- A short shaft in the tilting part of a robot's wrist. It takes the tool's twist drive from a mitre gear at one end to a spur gear at the other.
- All distances from the point where it would cross its partner shaft at 90°.
- Mitre gear: bore 15, 19 to 33.5, keyway 5 wide.
- Ball bearings: bore 15, 34 to 43 and 108 to 117, held endways in the housing.
- Spur gear: bore 15, 124 to 142, keyway 5 wide.
- Keep 18 away from the crossing point, and stay below 145 at the far end.
- 19 N m at peak, 2,900 rpm, both ways, in grease.
- 600 a year.

Every neighbour has the same 15 bore, so a straight bar without shoulders does the job: gears and bearings press on from either end, and the housing holds the bearings endways. Shoulders would mean turning it from thicker bar for nothing.

I saw it 123 long from hardened and tempered 42CrMo4, flush with the outer faces of both gears. It is ground to 15.01, so that gears and bearings sit tight.

Each end has a round-ended keyseat for a 5 × 5 × 12 key, starting 1.5 from the end. At the peak the key carries 18.8 N m / 7.5 mm = 2,510 N. On its 7 mm of straight flank, about 2.5 high in the shaft, that is 143 MPa, which the heat-treated steel stands. Torsion in the plain bar is only 28 MPa. The ends are chamfered 0.3 to lead into the bores.

The model, in build123d:

```python
"""Leg shaft."""

import math
from types import SimpleNamespace as Sizes
from build123d import *

K5 = 0.01  # shafts are ground so much over their size, and the bores of pressed gears so much under it
KEY15 = (15, 5, 5, 3)
CIRCLIP = Sizes(groove=33.7, width=1.3, thickness=1.2, inside=27.3)  # DIN 472, for a bore of 32
SHAFT_CIRCLIPS = {50: Sizes(groove=47, width=2.15, thickness=2, back=5.1, lug=6.9), 35: Sizes(groove=33, width=1.6, thickness=1.5, back=3.9, lug=5.6),
                  20: Sizes(groove=19, width=1.3, thickness=1.2, back=2.6, lug=4)}  # DIN 471, by shaft; back and lug are radial widths
TRAIN_Z = 128
TRAIN_WIDTH = 14
SMALL_HUB = 26
SMALL_MITRE = Sizes(module=3, teeth=16, front=19, back=34, hub=SMALL_HUB, key=KEY15)
SHAFT_CHAMFER = 0.3


def polar(radius, angle, centre=(0, 0)):
    return centre[0] + radius * math.cos(math.radians(angle)), centre[1] + radius * math.sin(math.radians(angle))


def closed(arcs):
    """The face inside a chain of corners (one point) and arcs (three points), joined by lines."""
    edges = []
    for arc, following in zip(arcs, arcs[1:] + arcs[:1]):
        if len(arc) == 3:
            edges.append(Edge.make_three_point_arc(*arc))
        if (following[0] - arc[-1]).length > 1e-6:
            edges.append(Edge.make_line(arc[-1], following[0]))
    face = Face(Wire(edges))
    return face if face.normal_at().Z > 0 else -face


def rounded(*corners):
    """A polygon through corners (x, y) or (x, y, radius)."""
    points, arcs = [Vector(*c[:2]) for c in corners], []
    for k, (corner, p) in enumerate(zip(corners, points)):
        if len(corner) < 3:
            arcs.append([p])
            continue
        back, on = (points[k - 1] - p).normalized(), (points[(k + 1) % len(points)] - p).normalized()
        half = math.acos(back.dot(on)) / 2
        run, rise = corner[2] / math.tan(half), corner[2] / math.sin(half) - corner[2]
        arcs.append([p + back * run, p + (back + on).normalized() * rise, p + on * run])
    return closed(arcs)


def belt(*circles):
    """The outline of a belt laid anticlockwise round circles (x, y, radius); a negative radius is a hollow."""
    normals = [math.degrees(math.atan2(b[1] - a[1], b[0] - a[0]) - math.acos((a[2] - b[2]) / math.dist(a[:2], b[:2])))
               for a, b in zip(circles, circles[1:] + circles[:1])]
    arcs = []
    for k, (x, y, r) in enumerate(circles):
        wrap = (normals[k] - normals[k - 1]) % math.copysign(360, r)
        arcs.append([Vector(*polar(r, normals[k - 1] + wrap * t, (x, y))) for t in (0, 0.5, 1)])
    return closed(arcs)


def along_x(x=0, y=0, z=0, way=1):
    """A plane that looks along x; its own x is y."""
    return Plane((x, y, z), x_dir=(0, 1, 0), z_dir=(way, 0, 0))


def spun(*corners, on=Plane.XY):
    """A body of revolution from corners (radius, height) or (radius, height, edge radius)."""
    return Solid.revolve(Plane.XZ * rounded(*corners), 360, Axis.Z).moved(on.location)


def prism(face, z0, z1, on=Plane.XY):
    return Solid.extrude(face, (0, 0, z1 - z0)).moved(on.location * Pos(0, 0, z0))


def ring_groove(top, at=(0, 0), clip=CIRCLIP):
    return Sizes(kind="groove", name="circlip groove", d=clip.groove, top=top, floor=top - clip.width, places=[at], lead=False)


def shaft(key, bore, start, end, length, inset, open_end=None, nose=0, circlip=None):
    """A ground bar or tube with a keyseat near each end. At an open end the seat runs out, and the key is driven in last;
    a plain nose finds its socket before the key does. circlip: where its groove begins."""
    keys = (start + inset * (open_end != 0) + length / 2, end - (nose or inset) * (open_end != 1) - length / 2)
    seats = [(z + way * length / 2, 2 * length) if k == open_end else (z, length) for k, (z, way) in enumerate(zip(keys, (-1, 1)))]
    groove = circlip and ring_groove(circlip + SHAFT_CIRCLIPS[key[0]].width, clip=SHAFT_CIRCLIPS[key[0]])
    return Sizes(d=key[0], bore=bore, start=start, end=end, key=key, length=length, keys=keys, seats=seats, groove=groove)


LEG_SHAFT = shaft(KEY15, 0, SMALL_MITRE.front, TRAIN_Z + TRAIN_WIDTH, 12, 1.5)


def key_shape(key, length, z=0):
    """A round-ended key as it lies on +x of a shaft."""
    d, width, height, seat = key
    outline = belt((0, (width - length) / 2, width / 2), (0, (length - width) / 2, width / 2))
    return prism(outline, d / 2 - seat, d / 2 - seat + height, along_x(z=z))


def tube(outside, inside, z0, z1):
    return spun((inside / 2, z0), (outside / 2, z0), (outside / 2, z1), (inside / 2, z1))


bar = LEG_SHAFT

with BuildPart() as part:
    with BuildSketch(Plane.XY.offset(bar.start)):
        Circle((bar.d + K5) / 2)
        if bar.bore:
            Circle(bar.bore / 2, mode=Mode.SUBTRACT)
    extrude(amount=bar.end - bar.start)
    chamfer([e for e in part.edges().filter_by(GeomType.CIRCLE) if e.radius > bar.bore / 2 + 1], SHAFT_CHAMFER)
    add([key_shape(bar.key, length, z) for z, length in bar.seats], mode=Mode.SUBTRACT)
    if bar.groove:
        add(tube(bar.d + 1, bar.groove.d, bar.groove.floor, bar.groove.top), mode=Mode.SUBTRACT)

result = part.part
```
